Piston rod for an oil-filled shock absorber on a small racing car, four to a car.

All distances run down the shock from its upper ball, in mm, with the car standing.

- The piston is 2 thick, at 22 to 24, with a bore of 2.14. A 1.5 mm E-clip holds it from above.
- Two O-rings, 2.5 x 1.5, seal on the rod between 27 and 30.2.
- The body's guide has a bore of 2.7 and ends at 33.
- A nylon ball end closes the bottom: its face is at 40.5, and it is tapped M2, 4.3 deep.

The rod moves 3.4 up and 2 down. It must not leak or rust, since owners refill the oil only now and then. The worst pull is 22 N, when someone picks up the overturned car by one wheel; in compression a spring seat on the ball end takes the load. Yearly number: 12,000.

Leaks start at a rough or rusty rod, so I use ground stainless bar of 2.5 and leave its surface alone wherever a seal can run. With the stroke added, the seals touch the rod from 25 to 33.6, and the full diameter runs from 24 to 39.35.

Only the ends are turned. At the top a 2 mm seat takes the piston against a shoulder at 24. A groove of 1.5 diameter above it holds the clip, and a stub of 0.7 remains beyond the groove.

At the bottom is an M2 thread 4 long, with a relief of 1.52 behind it so that the ball end screws up to its place. A small cone and a step lead from 2.5 down to the relief.

The groove is the weakest section. The 22 N pull on its 1.77 mm² gives 12 MPa, so stiffness and sealing set the diameter, not strength.

The model, in FreeCAD:

```python
"""Shock rod."""

import FreeCAD as App
import Part
from FreeCAD import Vector

SHORT_END = 8
SHORT_THREAD = 4
ROD_RELIEF = 0.9
SHOCK_LONG = 48.5
PISTON = (22, 24)


def spun(*profile):
    """The solid that a profile of (radius, z) sweeps about z."""
    points = [Vector(radius, 0, z) for radius, z in profile]
    face = Part.Face(Part.makePolygon(points + points[:1]))
    return face.revolve(Vector(0, 0, 0), Vector(0, 0, 1), 360)


ROD_END = SHOCK_LONG - SHORT_END + SHORT_THREAD
ROD_STEP = SHOCK_LONG - SHORT_END - ROD_RELIEF

top, clip = PISTON[0] - 1.2, PISTON[0] - 0.5
result = spun((0, top), (1, top), (1, clip), (0.75, clip), (0.75, PISTON[0]), (1, PISTON[0]), (1, PISTON[1]), (1.25, PISTON[1]), (1.25, ROD_STEP - 0.25), (1, ROD_STEP),
              (0.76, ROD_STEP), (0.76, ROD_STEP + ROD_RELIEF), (1, ROD_STEP + ROD_RELIEF), (1, ROD_END - 0.24), (0.76, ROD_END), (0, ROD_END))

Part.show(result)
```
